Where a robot's cable conduit enters a housing, the leads must be tied so that no pull reaches their plugs; 800 of these parts a year do that from inside. The conduit fitting's M32 thread comes through a plate and takes a lock nut 36 across flats and 4 high, and the leads leave it as a bundle 26 mm thick, to be held by a cable tie 3.6 mm wide. Measured from the fitting's axis, an M4 earth stud stands in the plate at x 13, y 22.5, its ring terminal goes on top of this part, and the opening round it all runs from x −19 to x 33 and 30 mm to each side.

The lock nut already clamps hard against the plate, so the tab goes under it and needs no screw of its own. It is laser cut from 1.5 mm DC01, bent once and plated with zinc.

- A ring 37 mm across with a 32.4 mm hole lies under the nut and fits the opening's short side.
- An ear 11 mm wide reaches the earth stud. It keeps the tab from turning while the nut is tightened, and the terminal's nut clamps it too.
- A 12 mm tongue starts its bend at x 22, beyond the nut's corners at 20.8.
- It is bent by 115°, so that it leans over the nut and its tip ends about 2.5 mm from the leads. The nut is therefore slid in from the side before the fitting is screwed into it. It is held meanwhile with a flat towards the opening's edge at x −19, which leaves 1 mm there; a corner would overlap that edge by 1.8 mm.
- Two notches leave a neck 6 mm wide, in which the tie cannot slip along the tongue.

The tie, once tight, draws the leads across the 2.5 mm gap against the tongue's tip, where square corners and raw laser-cut edges could cut their insulation. The tip's corners, also those at the notches, therefore have a radius of 1 mm, and all edges from the notches to the tip are rounded to 0.5 mm before plating. The tongue's edges below the notches lie over 3 mm farther from the leads and stay as cut.

The model, in build123d:

```python
"""Tie tab."""

from math import cos, radians, sin
from build123d import *

RIGHT = (0, -1, 0)


def polar(r, angle, z=0):
    return (r * cos(radians(angle)), r * sin(radians(angle)), z)


def both_sides(spots, z):
    return [(x, side * y, z) for x, y in spots for side in (1, -1)]


STUD_D = 4
FITTING_THREAD = 32
TAB_T, TAB_D, TAB_W, TAB_REACH, TAB_ANGLE, TAB_L = 1.5, 37, 12, 22, 115, 19
TAB_EAR_R, TAB_EAR_ANGLE, TAB_EAR_W = 26, 60, 11
TAB_EAR = polar(TAB_EAR_R, TAB_EAR_ANGLE, TAB_T)
TAB_NECK, TAB_NOTCH, TAB_NOTCH_AT = 6, 6, 13.5
TAB_CORNER, TAB_EDGE = 1, 0.5  # the tie draws the leads against the tip
TAB_TONGUE = Pos(TAB_REACH, 0, 2 * TAB_T) * Rot(0, -TAB_ANGLE, 0) * Pos(0, 0, -2 * TAB_T)


def bulkhead_holes(*fittings):
    with BuildSketch() as holes:
        for thread, x, y in fittings:
            with Locations((x, y)):
                Circle((thread + 0.4) / 2)
    return holes.sketch


def tie_tab_faces():
    """The ring up to the bend, and the tongue beyond it."""
    with BuildSketch() as ring:
        Circle(TAB_D / 2)
        Rectangle(TAB_REACH, TAB_W, align=(Align.MIN, Align.CENTER))
        with PolarLocations(TAB_EAR_R / 2, 1, TAB_EAR_ANGLE):
            SlotCenterToCenter(TAB_EAR_R, TAB_EAR_W)
        add(bulkhead_holes((FITTING_THREAD, 0, 0), (STUD_D, *TAB_EAR[:2])), mode=Mode.SUBTRACT)
    with BuildSketch() as tongue:
        Rectangle(TAB_L, TAB_W, align=(Align.MIN, Align.CENTER))
        with Locations(*both_sides([(TAB_NOTCH_AT, TAB_W / 2)], 0)):
            RectangleRounded(TAB_NOTCH, TAB_W - TAB_NECK, 0.5, mode=Mode.SUBTRACT)
        fillet([v for v in tongue.vertices() if v.X > TAB_NOTCH_AT and abs(v.Y) > TAB_W / 2 - 0.1], TAB_CORNER)
    return ring.sketch, tongue.sketch


ring, tongue = tie_tab_faces()
with BuildPart() as smooth_tongue:
    extrude(tongue, amount=TAB_T)
    rims = smooth_tongue.edges().filter_by_position(Axis.X, TAB_NOTCH_AT - TAB_NOTCH, TAB_L + 1).group_by(Axis.Z)  # from the notches to the tip
    fillet(rims[0] + rims[-1], TAB_EDGE)
with BuildPart() as tab:
    extrude(ring, amount=TAB_T)
    revolve(tab.faces().sort_by(Axis.X)[-1], Axis((TAB_REACH, 0, 2 * TAB_T), RIGHT), TAB_ANGLE)
    add(TAB_TONGUE * smooth_tongue.part)

result = tab.part
```
